- A laptop shelf, 400 mm long, slides on two rails. This piece joins the shelf board to the metal runner below it, one on each side.
- Datum: middle of the runner's lower face; heights are upward from it.
- The runner is a channel with a slot 8.4 mm wide. The slot's floor is at 6 mm and its legs end at 23 mm, where the board's underside lies.
- The board has a rebate along its edge, 8 mm wide and 4 deep.
- Two 4.8 mm rivets cross the runner at ±189 mm, height 12.5.
- A plastic glide is held under the runner by one 2 x 20 mm wood screw, driven upward at the middle; it reaches height 15.1.
- On one side of the shelf, two 2.9 mm screws at 161.5 and 178.5 mm, height 12.25, hold a bolt guide.
- With the shelf fully back, the rail pushes up with 47 N and pulls down with 26 N, 87 mm apart.
- 6,000 a year, for dry rooms.

This strip has to fill a slot, take glue and hold wood screws, so plywood fits the job. At 8 mm it slides into the 8.4 mm slot and fills the board's rebate.

It starts on the slot's floor at 6 mm and ends 4 mm inside the board at 27 mm, which makes it 21 mm high and 400 long. The rebate gives the glue a side face as well as the end, and that helps against the 26 N downward pull.

The router cuts the outline, two 5.4 mm rivet holes and two 2.2 mm pilots for the guide's screws. The glide's screw enters the strip's edge, between the plies, so a 1.4 mm pilot is drilled there in a jig, 10.4 mm deep for about 9 mm of screw. Both sides use the same piece; on one of them the guide's pilots stay empty.

The model, in OpenSCAD:

```openscad
/* Shelf cheek, drawn upside down: the runner's lower face is y = 0, its middle is z = -4, and heights run towards -y. */

$fn = 96;

PLY = 8;
WALL = 1.5;
REBATE = PLY / 2;
TRACK_LEG = 23;
GROOVE_H = 4.5;
GROOVE_BACK = GROOVE_H + WALL;
RIVET_CLEAR = 5.4;  // room round the 4.8 mm rivet, so that the hole lines up with the runner's
RIM_RIVET = 12.5;
PILOT = 2.2;
SHELF_FRONT = -208;
SHELF_L = 400;
RUNNER_RIVET = 189;
GLIDE_T = 1;
GLIDE_PLAY = 0.4;
GLIDE_SCREW = [2, 20, 4];
GLIDE_PILOT = 1.4;
GLIDE_H = GLIDE_T + GROOVE_H - GLIDE_PLAY;
SHELF_Y = SHELF_FRONT + SHELF_L / 2;
KEEP_FIRST = -178;
GUIDE_Y = 1.5;
GUIDE_H = 23.5;
GUIDE_SCREW = 8.5;
GUIDE_MID = GUIDE_Y + GUIDE_H / 2;

RUNNER_RIVETS = [for (side = [-1, 1]) [side * RUNNER_RIVET, -RIM_RIVET]];
GUIDE_SCREWS = [for (side = [-1, 1]) [SHELF_Y - KEEP_FIRST + side * GUIDE_SCREW, GLIDE_T - GUIDE_MID]];
GLIDE_SEAT = [0, GLIDE_H, -PLY / 2];

module holes(points, d) {
    for (p = points)
        translate(p) circle(d = d);
}

module strip() {
    difference() {
        translate([0, 0, -PLY])
            linear_extrude(PLY)
                difference() {
                    translate([-SHELF_L / 2, -TRACK_LEG - REBATE])
                        square([SHELF_L, TRACK_LEG - GROOVE_BACK + REBATE]);
                    holes(RUNNER_RIVETS, RIVET_CLEAR);
                    holes(GUIDE_SCREWS, PILOT);
                }
        translate(GLIDE_SEAT)
            rotate([90, 0, 0])
                cylinder(d = GLIDE_PILOT, h = GLIDE_SCREW[1] + WALL);
    }
}

strip();
```
